This is the right wall of a machine's base, 200 a year, indoors. Take x from the machine's centreline, y from the base's front, z from its top. It runs between a front panel at y 72 and a rear panel at y 978 (M4: x 358, z −25, −95). It carries a flush 10 mm deck from x 325.5 inward (M5: x 317, y 155 to 915 by 190), a flush 2 mm floor at z −115 (M4: x 317, y 155, 535, 915), an electrical plate at z −105 (M4: x 317, y 141) and M8 feet (x 317, y 120, 880). Its outer face, x 363, takes an end cover (M4: y 88, z −28, −95) and a column (M6: y 699, 738, z −30, −88; 5 mm dowels: 699/−14, 738/−74), bringing 220 N and 20 N m. Openings: mains inlet 56 × 29 at y 170, z −66 (M3: y 137, 203); socket 27 × 11 at y 400, z −62 (M3: y 383.35, 416.65). A protective earth terminal sits inside at z −105 (M4: x 317, y 960).

Deck, floor and electrical plate all need a ledge along the whole 906 mm, so I put the ledges into an extruded 6063 section. Milling then adds only openings and holes.

The column sets the wall. Its 20 N m over screw rows 58 mm apart pulls 20,000 / 58 = 345 N on one row of two M6. A 10 mm web gives them 10 mm of thread, and enough depth for the tight dowel holes that fix the column's place.

At the top, an 8 mm ledge lies 10 mm down, so the deck ends flush and its M5 screws have 8 mm of thread. The bottom flange is 10 mm thick; a 2 mm recess takes the floor and leaves 8 mm of thread for the feet. Holes of 9 mm in the upper ledge let a straight driver reach the electrical plate's screw and the earth terminal's before the deck is on. The section also has a T-slot along its top.

CAD program (build123d, mm):

```python
"""Right side."""

from typing import NamedTuple
from build123d import *

UP, DOWN, LEFT, RIGHT, FRONT, BACK = (0, 0, 1), (0, 0, -1), (-1, 0, 0), (1, 0, 0), (0, -1, 0), (0, 1, 0)
CUT = Mode.SUBTRACT
PITCH = {3: 0.5, 4: 0.7, 5: 0.8, 6: 1, 8: 1.25}
DOWEL_D = 5
DOWEL_TIGHT = 4.98
DOWEL_CORE = 4.8


class Screws(NamedTuple):
    """A pattern of screws: the way they point, the points under their heads, and the grip before the thread begins."""

    kind: str
    m: int
    length: int
    way: tuple
    at: list
    grip: float

    def moved(self, *places):
        way = tuple(round(v, 9) for v in (places[0] * Pos(self.way)).position - places[0].position)
        return self._replace(way=way, at=[tuple((place * Pos(p)).position) for place in places for p in self.at])


class Dowels(NamedTuple):
    """Pins across a joint: the way into the piece that they are pressed into, and their middles in the joint's face."""

    length: int
    way: tuple
    at: list


def pm(half, middle=0):
    return (middle - half, middle + half)


def row(count, pitch, middle=0):
    return tuple(middle + (k - (count - 1) / 2) * pitch for k in range(count))


def grid(*axes):
    points = [()]
    for values in axes:
        points = [(*p, v) for p in points for v in (values if isinstance(values, (tuple, list)) else (values,))]
    return points


def facing(origin, x_dir, z_dir):
    return Plane(origin=origin, x_dir=x_dir, z_dir=z_dir).location


BASE_W = 730
BASE_D = 980
BASE_H = 115
PANEL_T = 2
DECK_T = 10
WEB_T = 10
SIDE_X = BASE_W / 2 - PANEL_T
DECK_X, LEDGE_X, T_SLOT_X = 326, 308, 345
EDGE_X = (DECK_X + LEDGE_X) / 2
FRONT_D = 72
REAR_Y = BASE_D - PANEL_T
FEET = grid(pm(EDGE_X), (120, 880))
PLATE_T = 5  # the electrical plate lies on the sides' flanges, and draws out once the front is off
PLATE_Z = WEB_T - BASE_H + PLATE_T
EDGE_Y = row(5, 190, 535)
DECK_SCREWS = Screws("sunk", 5, 20, DOWN, grid(pm(EDGE_X), EDGE_Y, 0), DECK_T)
FLOOR_SCREWS = Screws("button", 4, 8, UP, grid(pm(EDGE_X), EDGE_Y[::2], -BASE_H), PANEL_T)
CAP_SCREWS = Screws("button", 4, 10, LEFT, [(BASE_W / 2, y, z) for y, z in ((5, -45), (5, -78), (14, -110), (88, -28), (88, -95))], PANEL_T)
REAR_SCREWS = Screws("button", 4, 10, FRONT, grid(pm(SIDE_X - WEB_T / 2), BASE_D, (-25, -95)) + grid(pm(80), BASE_D, -DECK_T / 2), PANEL_T)
PLATE_SCREWS = Screws("button", 4, 12, DOWN, grid(pm(EDGE_X), 141, PLATE_Z), PLATE_T)
INLET_AT = (170, -66)
PENDANT_SOCKET_AT = (400, -62)
INLET_SCREWS = Screws("button", 3, 10, DOWN, grid(pm(33), 0, 3), 3)
D_SUB = (39.1, 12.5, 1)
D_SUB_SCREWS = Screws("post", 3, 8, DOWN, grid(pm(33.3 / 2), 0, D_SUB[2]), D_SUB[2])
EARTH_WASHER, EARTH_LUG_T = (4.3, 8, 0.5), 1  # DIN 6798 A: its teeth bite through the anodising
EARTH_SCREW = Screws("button", 4, 8, DOWN, [(0, 0, EARTH_WASHER[2] + EARTH_LUG_T)], EARTH_WASHER[2] + EARTH_LUG_T)
SIDE_EARTHS = [Pos(x, 960, WEB_T - BASE_H) for x in pm(EDGE_X)]
BRIDGE_Y = 680
COLUMN_W = 34
COLUMN_WEBS = (19, 58)
COLUMN_X = SIDE_X + COLUMN_W / 2
FOOT_DOWELS = Dowels(16, LEFT, [(-COLUMN_W / 2, y, z) for y, z in zip(COLUMN_WEBS, (-14, -74))])
COLUMN_SCREWS = Screws("cap", 6, 35, LEFT, grid(25 - COLUMN_W / 2, COLUMN_WEBS, (-88, -30)), 25)
INLET = facing((SIDE_X, *INLET_AT), BACK, RIGHT)
PENDANT_SOCKET = facing((SIDE_X, *PENDANT_SOCKET_AT), BACK, RIGHT)
AXES = {"x": (Plane.YZ, RIGHT), "y": (Plane.XZ, BACK), "z": (Plane.XY, UP)}


def ends(span):
    return tuple(sorted(span)) if isinstance(span, tuple) else pm(span / 2)


def push(sketch, axis, span, mode):
    (plane, way), (start, end) = AXES[axis], ends(span)
    extrude(Pos(Vector(way) * start) * (plane * sketch), end - start, dir=way, mode=mode)


def outline(points):
    """A closed outline; a third number rounds that corner."""
    with BuildSketch() as sketch:
        Polygon(*[p[:2] for p in points], align=None)
        for p in points:
            if len(p) > 2:
                fillet(sketch.vertices().sort_by_distance((*p[:2], 0))[0], p[2])
    return sketch.sketch


def both(half):
    """An outline that is symmetric about its upright, from one half."""
    return [*half, *[(-p[0], *p[1:]) for p in reversed(half)]]


def prism(axis, points, span, mode=Mode.ADD):
    push(outline(points), axis, span, mode)


def pad(axis, centres, size, radius, span, mode=Mode.ADD):
    """Rectangles with round corners; slots, if the radius is half their width."""
    with BuildSketch() as sketch:
        with Locations(*centres):
            if radius == min(size) / 2:
                SlotOverall(max(size), min(size), rotation=0 if size[0] > size[1] else 90)
            elif radius:
                RectangleRounded(*size, radius)
            else:
                Rectangle(*size)
    push(sketch.sketch, axis, span, mode)


def rod(axis, centres, d, span, mode=Mode.ADD):
    with BuildSketch() as sketch:
        with Locations(*centres):
            Circle(d / 2)
    push(sketch.sketch, axis, span, mode)


def turned(points, mode=Mode.ADD):
    revolve(Plane.XZ * outline(points), Axis.Z, mode=mode)


def drilled(screws, profile):
    """One hole of this half section (radius, depth from under the head) for each screw."""
    with BuildPart() as tool:
        turned(profile)
    with Locations(*[Plane(origin=p, z_dir=screws.way) for p in screws.at]):
        add(tool.part, mode=CUT)


def tap(screws, through=0):
    """Tapped holes: through a wall so thick, or blind, with two pitches past the tip and three more of core hole."""
    r, pitch, start = screws.m / 2, PITCH[screws.m], screws.grip
    if through:
        drilled(screws, [(0, start), (r, start), (r, start + through), (0, start + through)])
    else:
        end, core = screws.length + 2 * pitch, r - pitch / 2
        drilled(screws, [(0, start), (r, start), (r, end), (core, end), (core, end + 3 * pitch), (0, end + 3 * pitch + 0.6 * core)])


def ream(dowels, d, place=Pos(0, 0, 0), through=0):
    """Dowel holes: tight ones go the dowels' way, free ones against it; through a wall so thick, or blind, with the core hole 0.5 past the reamer."""
    r, core, depth = d / 2, DOWEL_CORE / 2, through or dowels.length / 2 + 2
    holes = Dowels(dowels.length, Vector(dowels.way) * (1 if d < DOWEL_D else -1), [(place * Pos(p)).position for p in dowels.at])
    floor = [(0, depth)] if through else [(core, depth), (core, depth + 0.5), (0, depth + 0.5 + 0.36 * core)]
    drilled(holes, [(0, 0), (r, 0), (r, depth), *floor])


def flat(screws):
    return [p[:2] for p in screws.at]


def side_profile(s):
    slot = [(T_SLOT_X + x, z) for x, z in both([(-5, 0), (-5, -3), (-8, -3), (-8, -9)])]
    points = [(DECK_X, 0), *slot, (SIDE_X, 0, 1), (SIDE_X, -BASE_H, 1), (DECK_X, -BASE_H), (DECK_X, PANEL_T - BASE_H), (LEDGE_X, PANEL_T - BASE_H), (LEDGE_X, WEB_T - BASE_H),
              (SIDE_X - WEB_T, WEB_T - BASE_H, 2), (SIDE_X - WEB_T, -18, 2), (LEDGE_X, -18), (LEDGE_X, -DECK_T), (DECK_X, -DECK_T)]
    with BuildPart() as part:
        prism("y", [(s * p[0], *p[1:]) for p in points], (FRONT_D, REAR_Y))
    return part.part


def side_holes(hand):
    tap(DECK_SCREWS, 8)
    tap(FLOOR_SCREWS, 8)
    tap(PLATE_SCREWS, WEB_T)
    tap(REAR_SCREWS)
    tap(hand(CAP_SCREWS), WEB_T)
    tap(hand(COLUMN_SCREWS.moved(Pos(COLUMN_X, BRIDGE_Y, 0))), WEB_T)
    ream(hand(FOOT_DOWELS._replace(at=[(SIDE_X, BRIDGE_Y + y, z) for x, y, z in FOOT_DOWELS.at])), DOWEL_TIGHT)
    rod("z", FEET, 8, (-BASE_H, WEB_T - BASE_H), CUT)  # M8
    earth = EARTH_SCREW.moved(*SIDE_EARTHS)
    tap(earth, 8)
    rod("z", flat(PLATE_SCREWS) + flat(earth), 9, (-18, -DECK_T), CUT)  # ways for a straight driver


web = (SIDE_X - WEB_T, SIDE_X)
with BuildPart() as part:
    add(side_profile(1))
    side_holes(lambda screws: screws)
    tap(INLET_SCREWS.moved(INLET), WEB_T)
    tap(D_SUB_SCREWS.moved(PENDANT_SOCKET), WEB_T)
    pad("x", [INLET_AT], (56, 29), 4, web, CUT)
    pad("x", [PENDANT_SOCKET_AT], (27, 11), 3.5, web, CUT)

result = part.part
```
